Inside a quadcopter's housing a sloping platform carries a recording camera that presses with 6 N at full thrust. The platform spans two walls whose inner faces are 25 mm apart. Each wall is two sheets of 1.5 mm, with three slots, 5.65 × 1.65 mm, at 0 and ±23.5 mm along the slope. Spacer posts draw the walls in to 25 mm, and the platform must not rattle between them. Those posts, 6.4 mm across corners, also limit its length: their axes cross at −33.4 and +40.3 mm along the slope, 2.9 mm above the slots' mid-plane. It must plug in without screws of its own. The yearly need is 500.

Three tabs on each side hold this platform, so it needs no fasteners. It is 1.5 mm phenolic laminate, which fits the slots. The tabs are 5.5 mm long and span 31 mm, the full thickness of both walls. Their ends have a 0.4 mm lead-in on all four sides, because six of them must find their slots as the walls close.

The body is 25.1 mm wide, 0.1 mm more than the posts allow, so the walls squeeze it. Round reliefs beside the tabs let the shoulders seat.

It runs from −29.5 to +37 mm and fills the space between the posts, at least 0.7 mm clear of each. Four windows save weight. With 6 N in the middle, the weakest line through them sees at most 37.5 N mm / 11 mm³, about 3 MPa. There is also an 18 × 3.2 mm slot near the rear. The lower bevels are cut first, then the sheet is turned and routed.

The part in FreeCAD (millimetres):

```python
"""Deck. Y runs along the slope from the middle slots; Z = 0 is the underside, 0.75 mm below the slots' mid-plane."""

import FreeCAD as App
import Part
from FreeCAD import Vector

SHEET_T = 1.5
PINCH = 0.1  # cross plates are this much wider than the cross posts are long, so that the side plates squeeze them
TAB_LEAD = 0.4  # lead-in on all four sides of a tab's end
RELIEF_R = 0.8  # corner relief of tabs and slots, for a 1.5 cutter
CROSS_POST_L = 25
X_SIDE = CROSS_POST_L / 2
X_GUARD = X_SIDE + SHEET_T
X_SHOULDER = X_SIDE + PINCH / 2
DECK_TABS = (-23.5, 0, 23.5)
DECK_TAB_L = 5.5
DECK_FRONT, DECK_REAR = -29.5, 37
DECK_WINDOW, DECK_WINDOW_X, DECK_WINDOW_Y = (5.5, 16, 1.5), 5.5, 12.5
DECK_SLOT, DECK_SLOT_Y, DECK_NOTCH_D = (18, 3.2, 1), 26.5, 3
SIGNS = (-1, 1)
CORNERS = [(sx, sy) for sy in SIGNS for sx in SIGNS]


def square(x, y):
    return [(sx * x, sy * y) for sx, sy in CORNERS]


def relief(side, y):
    """Round notch beside a tab, which lets the shoulder seat."""
    return Part.Arc(
        Vector(side * X_SHOULDER, y - RELIEF_R, 0),
        Vector(side * (X_SHOULDER - RELIEF_R), y, 0),
        Vector(side * X_SHOULDER, y + RELIEF_R, 0),
    ).toShape()


def plate_side(side, places, length, span):
    """One side of the plate's outline, with its tabs and the notches beside them."""
    edges = []
    tip = span / 2
    start = DECK_FRONT
    for y in places:
        low, high = y - length / 2, y + length / 2
        edges.append(Part.makeLine(
            Vector(side * X_SHOULDER, start, 0),
            Vector(side * X_SHOULDER, low - 2 * RELIEF_R, 0),
        ))
        edges.append(relief(side, low - RELIEF_R))
        edges += Part.makePolygon([
            Vector(side * X_SHOULDER, low, 0),
            Vector(side * (tip - TAB_LEAD), low, 0),
            Vector(side * tip, low + TAB_LEAD, 0),
            Vector(side * tip, high - TAB_LEAD, 0),
            Vector(side * (tip - TAB_LEAD), high, 0),
            Vector(side * X_SHOULDER, high, 0),
        ]).Edges
        edges.append(relief(side, high + RELIEF_R))
        start = high + 2 * RELIEF_R
    edges.append(Part.makeLine(
        Vector(side * X_SHOULDER, start, 0),
        Vector(side * X_SHOULDER, DECK_REAR, 0),
    ))
    return edges


def bevelled(span):
    """The section through a plate's tabs, with their ends bevelled on both faces."""
    x = span / 2
    points = [
        (-x + TAB_LEAD, 0),
        (x - TAB_LEAD, 0),
        (x, TAB_LEAD),
        (x, SHEET_T - TAB_LEAD),
        (x - TAB_LEAD, SHEET_T),
        (-x + TAB_LEAD, SHEET_T),
        (-x, SHEET_T - TAB_LEAD),
        (-x, TAB_LEAD),
        (-x + TAB_LEAD, 0),
    ]
    return Part.Face(Part.makePolygon([Vector(px, DECK_FRONT, pz) for px, pz in points]))


def rounded_box(x, y, width, length, radius):
    """A box through the sheet, centred on x and y, with rounded upright edges."""
    box = Part.makeBox(width, length, SHEET_T, Vector(x - width / 2, y - length / 2, 0))
    upright = [e for e in box.Edges if e.BoundBox.ZLength > SHEET_T / 2]
    return box.makeFillet(radius, upright)


span = 2 * (X_GUARD + SHEET_T)
outline = []
for s in SIGNS:
    outline += plate_side(s, DECK_TABS, DECK_TAB_L, span)
for y in (DECK_FRONT, DECK_REAR):
    outline.append(Part.makeLine(Vector(-X_SHOULDER, y, 0), Vector(X_SHOULDER, y, 0)))
deck = Part.Face(Part.Wire(Part.sortEdges(outline)[0])).extrude(Vector(0, 0, SHEET_T))
deck = deck.common(bevelled(span).extrude(Vector(0, DECK_REAR - DECK_FRONT, 0)))

openings = [rounded_box(x, y, *DECK_WINDOW) for x, y in square(DECK_WINDOW_X, DECK_WINDOW_Y)]
openings.append(rounded_box(0, DECK_SLOT_Y, *DECK_SLOT))
openings += [Part.makeCylinder(DECK_NOTCH_D / 2, SHEET_T, Vector(s * DECK_WINDOW_X, DECK_REAR, 0)) for s in SIGNS]
deck = deck.cut(openings).removeSplitter()

result = deck
Part.show(result)
```
